- Fixed axle on which the bell crank of a tugger's wheel lift swings.
- It goes through two steel lugs, each 6.35 mm thick with a 12.2 mm hole. Seen from the midplane between them, they reach from 14.65 to 21 mm on each side.
- Between the lugs sits the crank's bronze bush, bore 12 mm, 28.5 mm long.
- On each side, 28 mm beyond the lug's outer face, a guide sleeve of the suspension stands in the pin's line, with a rod of the drive unit in it. Sleeves and rods are fitted after the pin.
- Load: about 2,100 N across the pin, from the bush.
- It must come out by hand from one side when the crank is serviced, without a press and without loose threads.
- Dry interior, some dust.
- Annual quantity: 200.

Taken as one load in the middle, 2,100 N over the 35.7 mm between the lugs' centres bends the pin with 18.7 N m. At 11.9 mm diameter that is 18,700 / 165 = 113 MPa, far below what 42CrMo4 bears. The diameter leaves 0.1 mm of play in the bush and 0.3 mm in the lugs, so the pin slides by hand. With the suspension in place it doesn't come out, though: its head meets a guide sleeve after 25 mm, and its tip needs 47 mm to leave the lugs. Before the crank is serviced, with the lift down and all wheels on the floor, take the lift's yoke off the rods. Then raise the chassis by 30 mm and block it up: the springs hold the drive unit on the floor, and the rods' tops, which must sink by 24 mm, come to lie below the pin's head. Unscrew the sleeve on the head's side and lift it out.

An 18 mm head, 3 mm thick, stops it at one lug. Beyond the other, a groove of 9 mm diameter takes a standard snap-on clip. The groove starts 42.5 mm from the head. The lugs measure 42 mm over their outer faces, so 0.5 mm of end play keeps the clip free of load.

The pin is turned from bar in one chucking, grooved and parted off. A 0.8 mm chamfer leads it in.

The part in CadQuery (millimetres):

```python
"""Crank pin. z counts from the underside of its head; the midplane between the lugs is at z = 21."""

import cadquery as cq

LUG = 6.35
EDGE = 0.5  # chamfer on the head's rim
EASY = 0.1
CRANK_GAP = 15.2
CRANK_PIN = 12
END_PLAY = 0.5  # of a pin between its head and its clip
CRANK_OUT = CRANK_GAP / 2 + LUG


def headed_pin(d, head, grip, groove, width, play):
    """A pin with a head below z = 0 and a clip's groove beyond its grip."""
    r, z = (d - play) / 2, grip + END_PLAY
    ring = cq.Workplane("XY", origin=(0, 0, z)).circle(d / 2).circle(groove / 2).extrude(width)
    return (
        cq.Workplane("XY")
        .circle(head / 2)
        .extrude(-3)
        .faces("<Z")
        .edges()
        .chamfer(EDGE)
        .faces(">Z")
        .workplane()
        .circle(r)
        .extrude(z + width + 3)
        .faces(">Z")
        .edges()
        .chamfer(0.8)
        .cut(ring)
    )


CRANK_LUG_IN = CRANK_OUT + 0.7

result = headed_pin(CRANK_PIN, 18, 2 * (CRANK_LUG_IN + LUG), 9, 1.3, EASY)
```
